Part: the shell over the rotor of a flail mulcher. It keeps stones in, and ties the head together between its two side plates.

From the rotor's axis, forward and up:
- The flails sweep a radius of 150 mm at 49 m/s.
- The side plates' inner faces are 1,040 mm apart.
- A drive shaft runs across, 200 back and 175 up; its belt has an outer radius of 75 mm.
- A ground roller of 102 mm diameter lies 245 back and 118 down.
- Growth enters at the front. A hood hinges 114 forward and 161 up, on lugs fixed to the shell.
- A rubber flap hangs at the back from five M8 bolts, 235 apart, 40 down.
- A belt guard stands on the upper rear of the shell with two M6 bolts, 60 apart.
- Mounting ears for the lift arms, a ram anchor and the bracket of the drive shaft's inner bearing are also fixed to it.

The inside can't be reached with a spanner once the rotor is in. 120 a year.

The shell must be close to the flails but give flat seats for lugs, flap and guard. A rolled shell has no flats, and a square box would run its rear corner into the drive belt. I fold one 5 mm S355 sheet three times by 45°, which gives four flats around the rotor.

The flats' outer faces lie 175 mm from the axis, so the flails pass 20 mm inside them. The sloping rear flat stays 90 mm from the drive shaft's axis, 15 mm clear of its belt. The back flat ends 60 mm below the rotor's axis, above the roller, and the flap takes over. The front ends in a short slope under the hood's hinge.

The sheet is 1,040 mm wide and is welded between the side plates, which makes a stiff trough. It is too thin to tap, so the flap and guard holes are plain, with weld nuts behind them; their bolts end short of the flails.

CAD program (FreeCAD, mm):

```python
"""Head housing. x is the machine's right, from midway between the side plates, y forward, z up;
the rotor's axis lies at y = 960, z = 170."""

import math
import FreeCAD as App
import Part
from FreeCAD import Vector

X = Vector(1, 0, 0)
Y = Vector(0, 1, 0)
Z = Vector(0, 0, 1)
CLEAR = {3: 3.4, 4: 4.5, 6: 6.6, 8: 9, 10: 11, 12: 13.5}  # clearance holes, ISO 273 medium


def polar(centre, radius, degrees):
    return centre[0] + radius * math.cos(math.radians(degrees)), centre[1] + radius * math.sin(math.radians(degrees))


def drill(shape, seats, d, depth):
    """Each seat is the point where a head bears on the work, and the way that points out of it."""
    return shape.cut([Part.makeCylinder(d / 2, depth, point, way * -1) for point, way in seats])


def round_bends(shape, corners, radius):
    """Rounds the edges along x that pass through the corners (y, z)."""
    points = [Vector(0, y, z) for y, z in corners]
    edges = [e for e in shape.Edges if any(e.CenterOfMass.distanceToPoint(p) < 1e-3 for p in points)]
    return shape.makeFillet(radius, edges)


ROTOR = (960, 170)
HEAD_X = 520
HOUSING_T = 5
HOUSING_R = 175
BEND_R = 10  # inside radius of the bends
HOUSING_BACK, HOUSING_TOP, HOUSING_HALF = ROTOR[0] - HOUSING_R, ROTOR[1] + HOUSING_R, HOUSING_R * math.tan(math.pi / 8)
HOUSING = [(HOUSING_BACK, 110), (HOUSING_BACK, ROTOR[1] + HOUSING_HALF), (ROTOR[0] - HOUSING_HALF, HOUSING_TOP), (ROTOR[0] + HOUSING_HALF, HOUSING_TOP),
           polar((ROTOR[0] + HOUSING_HALF, HOUSING_TOP), 50, -45)]
INSIDE_R = HOUSING_R - HOUSING_T
INSIDE_HALF = INSIDE_R * math.tan(math.pi / 8)
INSIDE = [(ROTOR[0] - INSIDE_R, 110), (ROTOR[0] - INSIDE_R, ROTOR[1] + INSIDE_HALF), (ROTOR[0] - INSIDE_HALF, ROTOR[1] + INSIDE_R),
          (ROTOR[0] + INSIDE_HALF, ROTOR[1] + INSIDE_R), polar(HOUSING[-1], HOUSING_T, -135)]
FLAP_T = 6
FLAP_BOLT_Z = 130
FLAP_BOLT_STEP = 235
CLAMP_T = 3
BELT_GUARD_X = -76
BELT_GUARD_T = 2
HOUSING_SLOPE = App.Placement(Vector(0, *HOUSING[1]), App.Rotation(X, 45))
BELT_GUARD_BOLTS = [(HOUSING_SLOPE.multVec(Vector(BELT_GUARD_X + 17, v, BELT_GUARD_T)), HOUSING_SLOPE.Rotation.multVec(Z)) for v in (40, 100)]
FLAP_BOLTS = [(Vector(k * FLAP_BOLT_STEP, HOUSING_BACK - FLAP_T - CLAMP_T, FLAP_BOLT_Z), Y * -1) for k in range(-2, 3)]

outline = [Vector(-HEAD_X, y, z) for y, z in HOUSING + INSIDE[::-1]]
housing = Part.Face(Part.makePolygon(outline + outline[:1])).extrude(X * (2 * HEAD_X))
housing = round_bends(housing, HOUSING[1:-1], BEND_R + HOUSING_T)
housing = round_bends(housing, INSIDE[1:-1], BEND_R)
housing = drill(housing, FLAP_BOLTS, CLEAR[8], FLAP_T + CLAMP_T + HOUSING_T)
housing = drill(housing, BELT_GUARD_BOLTS, CLEAR[6], BELT_GUARD_T + HOUSING_T)

result = housing
Part.show(result)
```
